This gear drives the output gear of a small robot's wheel drive, so it has the most heavily loaded small teeth in the box.

Heights are from the case seam, in mm:
- Axis: fixed steel pin, 2 diameter, on which it turns freely.
- End stops: the gear below ends at 2.9, a case boss starts at 8.0.
- Also below: the motor's pinion, which lies crosswise from 6.4 off this axis outward and reaches up to 3.0.
- Input: a nylon gear of 15 teeth, module 0.6, 25°, shift +0.15, from 1.2 to 5.2, axis 12 away. It turns five times for three turns of this gear.
- Output: an acetal gear of 30 teeth, same module and angle, shift -0.15, from 5.4 to 7.9, also 12 away. It turns once for three turns.
- Torque at stall 26 mN m; free speed 600 rpm.
- Greased for life, indoors.
- 40,000 a year.

Torque decides here. The small gear has 10 teeth and a pitch radius of 3 mm, so at stall it carries 26 / 3 = 8.7 N. It meets the output gear over 2.4 mm. With a form factor of 0.3 the root stress is 8.7 / (2.4 x 0.6 x 0.3) = 20 MPa, which moulded acetal bears. The mate is acetal too. That pairing wears faster than acetal on nylon, but the speed is low and the teeth are greased.

The input wheel has 25 teeth and is only 1.3 mm wide, from 3.6 to 4.9. That leaves 0.5 mm between it and the output gear, which overlaps it.

A short hub reaches down to 3.1, so the gear below rubs on a small ring and not on the web. The bore is 4.7 mm long with 0.12 mm of play on the pin. Three shallow wells under the wheel hold the gate marks.

CAD program (build123d, mm):

```python
"""Third gear."""

from math import acos, cos, pi, radians, sin, tan
from build123d import *

LEAD_IN = 0.3
PIN_D = 2
MODULE, PRESSURE_ANGLE, BACKLASH = 0.6, radians(25), 0.06
ADDENDUM, WHEEL_ADDENDUM, TIP_CLEARANCE = 1, 1.15, 0.25  # in modules; the wheels' long teeth stay in mesh when the bores' play is taken up
SMALL_TEETH = 10
SHIFT = 0.15
THIRD_TEETH = 25
BORE_PLAY = 0.12  # on the diameter, in the greased bore, which is straight like its pin
STACK_PLAY = 0.2  # between two gears, and between the third gear and the lid
GEAR_HUB_D = 4.2
CROWN_Z = (-4.9, 1.7, 2.9)  # the gear below: hub end, pinion end, collar end
THIRD_Z = (3.6, 4.9, 7.8)
GATES, GATE_RING_R, GATE_WELL = 3, 4.6, (2, 0.3)  # the gate pips lie in wells in the webs, clear of every thrust face
UP = (Align.CENTER, Align.CENTER, Align.MIN)


def polar(radius, angle):
    return radius * cos(angle), radius * sin(angle)


def plain_bore(diameter, bottom, top):
    """A straight bore with a lead-in at its lower end."""
    with BuildPart() as bore:
        with BuildSketch(Plane.XZ):
            r = diameter / 2
            Polygon((0, bottom), (r + LEAD_IN, bottom), (r, bottom + LEAD_IN), (r, top), (0, top), align=None)
        revolve(axis=Axis.Z)
    return bore.part


def involute(angle):
    return tan(angle) - angle


def half_tooth(teeth, shift, radius, module=MODULE):
    """Half the angle that a tooth takes up at that radius."""
    base = module * teeth / 2 * cos(PRESSURE_ANGLE)
    thickness = module * (pi / 2 + 2 * shift * tan(PRESSURE_ANGLE)) - BACKLASH / 2
    return thickness / (module * teeth) + involute(PRESSURE_ANGLE) - involute(acos(min(base / radius, 1)))


def spur_outline(z, teeth, shift=0, phase=0, module=MODULE):
    """Involute teeth with round roots at height z; a tooth lies on +x, or with phase 0.5 a gap. Wheels are shifted in, their pinions out."""
    pitch = module * teeth / 2
    own, mate = (WHEEL_ADDENDUM if shift < 0 else ADDENDUM), (WHEEL_ADDENDUM if shift > 0 else ADDENDUM)
    low, tip = pitch + module * (shift - mate), pitch + module * (shift + own)
    foot = max(low, pitch * cos(PRESSURE_ANGLE))
    flank = [(r, half_tooth(teeth, shift, r, module)) for r in (foot, (foot + tip) / 2, tip)]
    step = 2 * pi / teeth
    rise = [polar(r, phase * step - half) for r, half in flank]
    fall = [polar(r, phase * step + half) for r, half in reversed(flank)]
    gap = [polar(r, phase * step + angle) for r, angle in ((low, flank[0][1]), (low - module * TIP_CLEARANCE, step / 2), (low, step - flank[0][1]))]
    with BuildLine() as tooth:
        ThreePointArc(*rise)
        Line(rise[-1], fall[0])
        ThreePointArc(*fall)
        ThreePointArc(*gap)
        if low < foot:
            Line(fall[-1], gap[0])
            Line(gap[-1], polar(foot, (phase + 1) * step - flank[0][1]))
    with BuildSketch(Plane.XY.offset(z)) as outline:
        make_face([edge.rotate(Axis.Z, k * 360 / teeth) for k in range(teeth) for edge in tooth.edges()])
    return outline.sketch


def gate_wells(z):
    """Wells for a ring of pin gates, in a web's underside at z."""
    with BuildPart() as wells:
        with Locations((0, 0, z)):
            with PolarLocations(GATE_RING_R, GATES):
                Cone(GATE_WELL[0] / 2, GATE_WELL[0] / 2 - GATE_WELL[1], GATE_WELL[1], align=UP)
    return wells.part


bottom, middle, top = THIRD_Z
hub_end = CROWN_Z[2] + STACK_PLAY
with BuildPart() as gear:
    extrude(spur_outline(bottom, THIRD_TEETH, -SHIFT), middle - bottom, dir=(0, 0, 1))
    extrude(spur_outline(middle, SMALL_TEETH, SHIFT, 0.5), top - middle, dir=(0, 0, 1))
    with Locations((0, 0, hub_end)):
        Cylinder(GEAR_HUB_D / 2, bottom - hub_end, align=UP)
    add(gate_wells(bottom), mode=Mode.SUBTRACT)
    add(plain_bore(PIN_D + BORE_PLAY, hub_end, top), mode=Mode.SUBTRACT)

result = gear.part
```
